- Locks a sliding shin support on its rod, once the support has been fitted to the wearer.
- Datum: the rod's axis. The rod is hardened steel, Ø6.
- The part sits on the rod between two lugs of the support, 24 mm apart, and takes them along.
- Round it is a slot 21 mm high in a bar whose front face is 7 mm from the axis. Nothing should stand out of that face.
- It is locked and freed with a hexagon key from the front, a few times in its life.
- Sideways load: 5 kg of leg at 1 g, about 50 N.
- Sweat and dust.
- Quantity: 2 a year.

A set screw through the wall is enough. With friction at its tip and on the opposite side, it has to press with about 50 / (2 × 0.15) = 170 N, little for an M4.

The outside is Ø14, so the sleeve ends level with the bar's front. With a bore of 6.1 mm that leaves a wall of 3.95 mm: nearly six turns of M4 thread, and a 4 mm set screw disappears in it. Stainless steel keeps that short thread sound when the screw is loosened again, and stands sweat.

The sleeve is 23.6 mm long. It fills the space between the lugs but for 0.4 mm, so the support hardly shifts when locked. It is turned from bar with 0.8 mm chamfers, and the cross thread is drilled in a jig.

The model, in FreeCAD:

```python
"""Shin sleeve."""

import FreeCAD as App
import Part
from FreeCAD import Vector

SHIN_ROD_D = 6
SLEEVE_L = 23.6

sleeve = Part.makeCylinder(7, SLEEVE_L, Vector(0, 0, -SLEEVE_L / 2))
rims = [e for e in sleeve.Edges if isinstance(e.Curve, Part.Circle)]
sleeve = sleeve.makeChamfer(0.8, rims)

bore = Part.makeCylinder(SHIN_ROD_D / 2 + 0.05, SLEEVE_L + 2, Vector(0, 0, -SLEEVE_L / 2 - 1))
sleeve = sleeve.cut(bore)

# Radial hole through the -y wall, from outside the sleeve into the bore
hole = Part.makeCylinder(4 / 2, 7, Vector(0, -8, 0), Vector(0, 1, 0))
sleeve = sleeve.cut(hole)

result = sleeve
Part.show(result)
```
